About 2 kg of mains and control devices in a mobile fume extractor share one panel, which must come out through a 556 × 226 mm opening, its corners rounded to 8 mm, centred in front of it. In mm from that centre, right and up as seen through the opening, it stands on M5 posts at (±266, ±60), (±80, 101), (80, −55) and (−33, −15), whose tops are 3.8 above three upright wall stiffeners; it takes M4 studs for a device rail at (−245, 45), (75, 45) and a line filter at (−181.5, −70), (−78.5, −70), M3 board standoffs at x 100, 175, 250 and y 0, −90, M3 sensor studs at (163, 44), (163, 96) and an M5 earth stud at (−207, −30). Rail and filter need metal contact with it for earthing, a terminal may be pushed with 50 N, and 300 are needed a year.

Sized at 550 × 220 mm, the panel passes the opening with 3 mm to spare on each side, and 0.9 mm where its square corners pass the rounded ones. It is 1.21 mm DC01, laser cut, bent and powder coated, with the coat masked under the rail, the filter and the earth stud so that they touch bare steel.

A flat sheet this thin would give under a screwdriver, so both long edges are bent up 14 mm. That raises the lengthwise second moment of area from 220 × 1.21³ / 12 = 32 mm⁴ to about 1800 mm⁴. With the eight posts, I estimate 0.5 mm of give under 50 N, still to be tested.

The rims turn toward the opening, because only 3.8 mm is free above the wall stiffeners behind. The short ends stay flat, since the posts hold them 9 mm from the edge.

Rail, filter, board, sensor and earth wire all sit on pressed-in studs or standoffs, so they can be fitted from the front with nothing to hold behind. The post holes are 5.5 mm, for M5 screws from the front.

The part in OpenSCAD (millimetres):

```openscad
// Electrical panel. A channel on eight posts: 50 N on a terminal bend it by an estimated 0.5.
// The origin is the middle of its back. Seen through the opening, x runs left and y down, so both signs are opposite to the brief's.

$fn = 96;

SHEET = 1.21;  // 18 gauge
BEND = 2 * SHEET;
CLEAR_5 = 5.5;
CLINCH_HOLE_3 = 4.2;
SENSOR_HOLES = 52;
PANEL = [550, 220];
PANEL_RIM = 14;
PANEL_END_POSTS = [532, 120, 2, 2];
PANEL_MIDDLE_POSTS = [[-80, -101], [80, -101], [-80, 55], [33, 15]];  // round the breakers, beside the wall's stiffeners and clear of the wires
INLET_SENSOR_XY = [-163, -70];
EARTH_XY = [207, 30];
EARTH_STUD_D = 5;
RAIL_XY = [85, -45];
RAIL_HOLES = 320;
FILTER_XY = [130, 70];
FILTER_HOLES = 103;
CONTROL_XY = [-175, 45];
CONTROL_POSTS = [75, 90, 3, 2];
SIGNS = [-1, 1];
eps = 0.1;

// Points of a centred grid: [pitch_x, pitch_y, columns, rows].
function grid(g) = [
    for (i = [0 : g[2] - 1], k = [0 : g[3] - 1])
        [(i - (g[2] - 1) / 2) * g[0], (k - (g[3] - 1) / 2) * g[1]]
];

// Holes through the sheet at these points.
module pierce(points, d) {
    for (p = points)
        translate([p[0], p[1], -eps])
            cylinder(d = d, h = SHEET + 2 * eps);
}

// A rectangle that stands on y = 0, with its lower corners rounded.
module trough(width, height, radius) {
    hull() {
        for (s = SIGNS)
            translate([s * (width / 2 - radius), radius])
                circle(radius);
        translate([-width / 2, radius])
            square([width, height - radius]);
    }
}

// The bent sheet, with its rims toward +z.
module channel() {
    rotate([90, 0, 90])
        linear_extrude(PANEL[0], center = true)
            difference() {
                trough(PANEL[1], PANEL_RIM, BEND);
                translate([0, SHEET])
                    trough(PANEL[1] - 2 * SHEET, PANEL_RIM, BEND - SHEET);
            }
}

difference() {
    channel();

    // panel screws
    pierce(concat(grid(PANEL_END_POSTS), PANEL_MIDDLE_POSTS), CLEAR_5);

    // inlet sensor
    translate(INLET_SENSOR_XY)
        pierce(grid([0, SENSOR_HOLES, 1, 2]), 3);

    // control standoffs
    translate(CONTROL_XY)
        pierce(grid(CONTROL_POSTS), CLINCH_HOLE_3);

    // device studs
    translate(RAIL_XY)
        pierce(grid([RAIL_HOLES, 0, 2, 1]), 4);
    translate(FILTER_XY)
        pierce(grid([FILTER_HOLES, 0, 2, 1]), 4);

    // earth stud
    pierce([EARTH_XY], EARTH_STUD_D);
}
```
